- Seals a plastic cap to the rear end of a servo motor, over the encoder board.
- Motor end: flat, eight-sided, 58 mm across flats.
- Cap: round rim, 58 mm across, held by four M3 screws 24.4 mm from the axis, at 45° to the cable exit.
- At the cable exit a rubber grommet stands on this part, from 23 mm radius to 1.5 mm past the rim.
- The encoder board inside is 36 mm across and must stay free.
- Tightened, the cap should stand 0.8 mm off the motor, which lines up the cable hole with the board's plug.
- Splashes, grease, 0 to 45 °C outside. The cap comes off for service.
- 1,000 a year.

A flat ring is enough, because both faces are flat. It is cut from 1 mm NBR sheet, which stands grease. At the wanted 0.8 mm gap it is squeezed by a fifth.

The outside is 58 mm, like the rim. The band is 9 mm wide, which leaves a 40 mm opening. That clears the board by 2 mm all round and reaches 3 mm further in than the grommet, so the grommet's inner lip stands wholly on rubber.

Four 3.4 mm holes lie within the band, so the screws pull straight down on it and also keep it in place while the cap goes on. A steel-rule die cuts outline and holes in one stroke.

The part in CadQuery (millimetres):

```python
"""Small cap gasket."""

import math
import cadquery as cq

GASKET_T = 1
CLEAR = {2.5: 2.7, 3: 3.4, 4: 4.5, 5: 5.5, 6: 6.6, 8: 9, 10: 11, 16: 18}
J4_MOTOR = dict(
    frame=60, flange=7, length=105, pilot=50, circle=70, screw=5, shaft=11, reach=24,
    key=4, key_at=13, end_screw=3, bearing=dict(bore=12, outside=28, width=8), cap=29,
)


def polar(radius, angle):
    return radius * math.cos(math.radians(angle)), radius * math.sin(math.radians(angle))


def evenly(count):
    return [(k + 0.5) * 360 / count for k in range(count)]


CAP_BAND = 9


def across(motor):
    """Width of a motor's eight-sided case."""
    return motor["frame"] - 2


def cap_holes(motor):
    return [polar(across(motor) / 2 - 4.6, a) for a in evenly(4)]


motor = J4_MOTOR

result = (
    cq.Workplane("XY")
    .circle(across(motor) / 2)
    .circle(across(motor) / 2 - CAP_BAND)
    .pushPoints(cap_holes(motor))
    .circle(CLEAR[3] / 2)
    .extrude(GASKET_T)
)
```
